A thin plastic motor cover on top of a picking robot has to be held down on its foam seal. This piece does that. Measure from the cover's axis and from the head's flat top face.

- The cover is 118 mm across where it rises. Its flange, 134 across, lies level with the top face in a 135 mm seat, and the foam under it pushes up all round.
- Three M5 threads in the head, at radius 84, 120° apart.
- Connector openings come to 75 from the axis, midway between the threads.
- A painted plate, 5 thick, covers the rest of the head. Nothing should stand above it, so the top wipes clean.
- Dealers remove it with a hex key.
- Splashes and cleaning cloths.
- 200 a year.

Foam pushes up all round, so a full ring presses the flange better than three clips, which would let it bow between them. It is flat, so it is laser cut from 5 mm 5052-H32, level with the plate round it, and painted.

The 122 mm hole clears the cover by 2 mm and overlaps its flange by 6 mm. The ring is 140 mm across. Its outer 2.5 mm rest on the head, so the screws pull it down metal on metal and the foam is squeezed by a set amount, however hard they are tightened. At 70 mm radius it also stays inside the connector openings.

Only at the three screws does it reach further out, in ears 18 mm wide with 6 mm blends at their roots. The countersinks, 11.2 mm across and under 3 mm deep, hide the M5 heads and leave 3.4 mm of metal to the ear's edge.

CAD program (CadQuery, mm):

```python
"""Cap ring."""

import math

import cadquery as cq

CLEARANCE = {3: 3.4, 4: 4.5, 5: 5.5, 6: 6.6, 8: 9, 10: 11, 12: 14}
SUNK_HEAD = 2.24  # ISO 10642, times the thread
RING_SCREW = (73, 42)
PLATE_T = 5
CAP_HOLE_D = 122
CAP_RING_D = 140
CAP_RING_EAR = 18
CAP_RING_BLEND = 6

screw_r = math.hypot(*RING_SCREW)
screw_angle = math.degrees(math.atan2(RING_SCREW[1], RING_SCREW[0]))


def at_ear_root(edge):
    """Whether an upright edge stands where an ear meets the round."""
    c = edge.Center()
    return abs(math.hypot(c.x, c.y) - CAP_RING_D / 2) < 0.01 and abs(c.y) > 1


ears = (
    cq.Workplane("XY")
    .polarArray(0.75 * screw_r, screw_angle, 360, 3)
    .slot2D(0.5 * screw_r + CAP_RING_EAR, CAP_RING_EAR)
    .extrude(PLATE_T)
)

cap_ring = (
    cq.Workplane("XY")
    .circle(CAP_RING_D / 2)
    .extrude(PLATE_T)
    .union(ears)
    .edges("|Z")
    .filter(at_ear_root)
    .fillet(CAP_RING_BLEND)
    .faces(">Z")
    .workplane(origin=(0, 0, PLATE_T))
    .hole(CAP_HOLE_D)
    .polarArray(screw_r, screw_angle, 360, 3)
    .cskHole(CLEARANCE[5], SUNK_HEAD * 5, 90)
)

result = cap_ring
```
